Please design the vessel of a reusable 500 mL media bottle. Heights are from the bench.

- Racks and clamps: body 86 mm across, rim at 176.
- Cap: GL45, 45 mm round thread, pitch 4, right hand. Its thread starts at 159.5 and needs three turns of overlap; its skirt, 48 mm inside, ends at 156.
- Seal: a plastic cone, 25° to the axis, 29.4 mm across at 174, is pressed into the 30 mm mouth with 120 N.
- Pouring ring: a flange, 36 mm inside, lies on the rim. A springy skirt, 38.9 mm inside, ends at 172.5 in a 38 mm bead at 172.7. The neck must hold it down, yet let it snap on and off by hand.

It holds 500 mL plus 100 mL free space, shows 100 to 400 mL within 10%, and weighs 380 g at most. It sees 121 °C steam, ethanol and bleach, and is lifted full by its wall. We need 200,000 a year.

Clear, inert and steamed again and again: that points to borosilicate glass, blown in a split mould with its thread and then annealed.

A 3 mm wall gives an 80 mm bore and about 624 mL to the brim. The heel is rounded at 11 mm and the base pushed up 2 mm, so the bottle stands on a ring. A 48 mm collar gives the transfer tongs a hold and ends at 151.5, 4.5 mm below the cap.

The thread runs from 157 to 171.5, which gives the cap its 12 mm of overlap. Above it a 39 mm lip catches the ring's bead by 0.5 mm a side, with a 14° lead-in for pressing on and a 22° undercut that pulls the flange down. The mouth's edge is rounded at 1.2 mm, so the cone seals on one smooth circle.

The scale lines are fired enamel in beds 0.15 mm deep. The first is at 25.8 mm, allowing for heel and push-up; the others follow every 19.9 mm.

The model, in build123d:

```python
"""Bottle."""

from math import pi, radians, tan
from build123d import *

THREAD_D = 45
ROOT_D = 42.3
BODY_D, HEIGHT, HEEL_R = 86, 176, 11
SHOULDER_Z, SHOULDER_R, SHOULDER_ANGLE = 107, 40, 32
THROAT_D, THROAT_R = 43, 9
COLLAR_D, COLLAR_Z, COLLAR_H, COLLAR_R = 48, 148, 3.5, 2.2
WALL, BASE = 3, 4.5
PUSH_UP, PUSH_UP_D, STAND_D = 2, 36, 60  # hollow base inside a standing ring
BORE_D, MOUTH_R = 30, 1.2  # GL45 bore, the seal's seat
THREAD_Z = 157  # lower end of the neck's thread
SEAT_D, SEAT_H = 39, 4.5  # lip that takes the pouring ring, formed in the neck mould to 0.2
LEAD_ANGLE, LEAD_H, LEAD_R = 14, 1.9, 4  # its lead-in
RAMP_ANGLE, CREST_H = 22, 2.6  # its undercut, and how far below the rim this begins
LEDGE_Z = HEIGHT - SEAT_H
TICK_Z, TICK_R, TICK_DEPTH = 25.8, 0.6, 0.15  # lines of fired enamel, here in shallow round beds
TICK_AT, TICK_ARC = 223, 23  # degrees from +X
TICK_LEVELS = [TICK_Z + i * 100e3 / (pi * (BODY_D / 2 - WALL) ** 2) for i in range(4)]
DRAFT = 1


def run(rise, angle=DRAFT):
    return rise * tan(radians(angle))


SLOPE = run(1, SHOULDER_ANGLE)
INNER_R, INNER_SHOULDER_Z = BODY_D / 2 - WALL, SHOULDER_Z - run(WALL, SHOULDER_ANGLE / 2)
BOTTLE_OUTSIDE = [
    (0, PUSH_UP), (PUSH_UP_D / 2, PUSH_UP, 20), (STAND_D / 2, 0, 15), (BODY_D / 2, 0, HEEL_R),  # base
    (BODY_D / 2, SHOULDER_Z, SHOULDER_R), (THROAT_D / 2, SHOULDER_Z + (BODY_D - THROAT_D) / 2 / SLOPE, THROAT_R),  # shoulder
    (THROAT_D / 2, COLLAR_Z - 1.5, 1.5), (COLLAR_D / 2, COLLAR_Z, COLLAR_R),  # collar
    (COLLAR_D / 2, COLLAR_Z + COLLAR_H, COLLAR_R), (ROOT_D / 2, COLLAR_Z + COLLAR_H + 1, 1.5),
    (ROOT_D / 2, THREAD_Z - 1, 1), (THREAD_D / 2, THREAD_Z), (THREAD_D / 2, LEDGE_Z, 0.5),  # thread
    (SEAT_D / 2 - run(SEAT_H - CREST_H, RAMP_ANGLE), LEDGE_Z, 0.6), (SEAT_D / 2, HEIGHT - CREST_H, 0.8),  # undercut
    (SEAT_D / 2, HEIGHT - LEAD_H, LEAD_R), (SEAT_D / 2 - run(LEAD_H, LEAD_ANGLE), HEIGHT, 0.6)]  # lead-in
BOTTLE_INSIDE = [
    (0, PUSH_UP + BASE), (PUSH_UP_D / 2, PUSH_UP + BASE, 20), (STAND_D / 2, BASE, 10), (INNER_R, BASE, HEEL_R - WALL),  # floor
    (INNER_R, INNER_SHOULDER_Z, SHOULDER_R - WALL), (BORE_D / 2, INNER_SHOULDER_Z + (INNER_R - BORE_D / 2) / SLOPE, 20),  # shoulder
    (BORE_D / 2, HEIGHT, MOUTH_R)]  # mouth


def half_section(corners):
    with BuildSketch(Plane.XZ) as sketch:
        with BuildLine():
            FilletPolyline([c[:2] for c in corners], radius=[c[2] if len(c) > 2 else 0 for c in corners], close=True)
        make_face()
    return sketch.sketch


with BuildPart() as bottle:
    revolve(half_section(BOTTLE_OUTSIDE + BOTTLE_INSIDE[::-1]), Axis.Z)
    with BuildSketch(Plane.XZ.rotated((0, 0, TICK_AT))):
        with Locations([(BODY_D / 2 + TICK_R - TICK_DEPTH, z) for z in TICK_LEVELS]):
            Circle(TICK_R)
    revolve(axis=Axis.Z, revolution_arc=TICK_ARC, mode=Mode.SUBTRACT)

result = bottle.part
```
